A camera looks down on a laser engraver from a boom, and this upright carries the boom. It stands on the frame's rear beam, the datum for heights, between two plates 20 mm apart, front and rear, which clamp it with M4 through-screws at 20 and 70 mm. A block 30 mm high, with a window for a 20 × 15 mm rod, slides along it and is locked by a knob from the side. The block's middle must reach at least 350 mm and come off over the top. The boom weighs 0.25 kg, with its centre up to 200 mm forward. A USB-C socket with a soft body, 18.2 × 10.2 × 9 mm, is pressed into the rear face at 108 mm, and its 2.4 mm lead runs down to it. A cap closes the top with two M2.5 screws. 20,000 are made yearly.

The sliding block wants a constant section, so the post is a 6063-T6 extrusion, 20 × 15 mm with 1.2 mm corner radii. At 399 mm long, it lets the block's middle rise to 384 mm.

A slot in the rear face, 5 mm wide at its mouth and 9 mm inside, holds the camera's lead. The socket's pocket is routed into the same face, 9 mm deep. At 18 × 10 mm it is 0.2 mm smaller each way than the soft body, and so grips it. Toward the front runs a round void of 7.6 mm. Being round, it bears the squeeze of the M4 screws, which pass through 4.5 mm holes. Between slot and void there is 6.4 mm of solid metal for the cap's two M2.5 threads. Fine grooves run along both broad sides.

Strength is no issue: the boom's moment is 0.25 × 9.81 × 200 = 490 N·mm, which gives less than 2 MPa even at the socket's pocket.

CAD program (CadQuery, mm):

```python
"""Post."""

import math
import cadquery as cq

BOTH = (-1, 1)
PITCH = {2: 0.4, 2.5: 0.45, 3: 0.5, 4: 0.7, 5: 0.8, 8: 0.75, 9: 0.5}  # ISO metric: coarse to M5, fine above
CLEAR = {2: 2.4, 2.5: 2.9, 3: 3.4, 4: 4.5, 5: 5.5}  # ISO 273 medium
DRILL_POINT = 118
FRAME_H = 80
ROD = (20, 15)
ROD_R = 1.2
POST_L = 399
ROD_GROOVES, ROD_GROOVE = (-4.5, -1.5, 1.5, 4.5), (1, 0.4)
CAP_SCREWS = [(2, -4), (2, 4)]
TEE_POST_SCREWS = (100, 150)
USB_SOCKET_Z = 188
USB_POCKET, USB_POCKET_DEPTH = (18, 10, 3), 9


def turned(profile):
    """A solid of revolution about z from points (radius, z)."""
    return cq.Workplane("XZ").polyline(profile).close().revolve(360, (0, 0), (0, 1))


def point_length(d):
    return d / 2 / math.tan(math.radians(DRILL_POINT / 2))


def tap_drill_depth(m, depth):
    return depth + 2 * PITCH[m]


def tapped(m, depth):
    """A blind thread that goes down from z = 0, with its pilot hole."""
    core, floor = m - PITCH[m], tap_drill_depth(m, depth)
    return turned([(0, 0), (m / 2, 0), (m / 2, -depth), (core / 2, -depth), (core / 2, -floor), (0, -floor - point_length(core))])


ROD_SLOT = [(10, -2.5), (10, 2.5), (8.5, 2.5), (8.5, 4.5), (5.5, 4.5), (5.5, -4.5), (8.5, -4.5), (8.5, -2.5)]
ROD_VOID_X, ROD_VOID_D = -4.7, 7.6  # round, so that it bears the clamp of the post's screws
CAP_THREAD = 7


def rod(length):
    slot = cq.Workplane("XY").polyline(ROD_SLOT).close().extrude(length)
    void = cq.Workplane("XY").center(ROD_VOID_X, 0).circle(ROD_VOID_D / 2).extrude(length)
    grooves = (
        cq.Workplane("XY")
        .pushPoints([(x, s * ROD[1] / 2) for x in ROD_GROOVES for s in BOTH])
        .rect(ROD_GROOVE[0], 2 * ROD_GROOVE[1])
        .extrude(length)
    )
    return (
        cq.Workplane("XY")
        .rect(*ROD)
        .extrude(length)
        .edges("|Z")
        .fillet(ROD_R)
        .cut(slot)
        .cut(void)
        .cut(grooves)
    )


part = rod(POST_L)

for x, y in CAP_SCREWS:
    part = part.cut(tapped(2.5, CAP_THREAD).translate((x, y, POST_L)))

tee_holes = (
    cq.Workplane("YZ")
    .pushPoints([(0, z - FRAME_H) for z in TEE_POST_SCREWS])
    .circle(CLEAR[4] / 2)
    .extrude(ROD[0], both=True)
)

usb_pocket = (
    cq.Workplane("YZ", origin=(ROD[0] / 2, 0, USB_SOCKET_Z - FRAME_H))
    .rect(USB_POCKET[1], USB_POCKET[0])
    .extrude(-USB_POCKET_DEPTH)
    .edges("|X")
    .fillet(USB_POCKET[2])
)

result = part.cut(tee_holes).cut(usb_pocket)
```
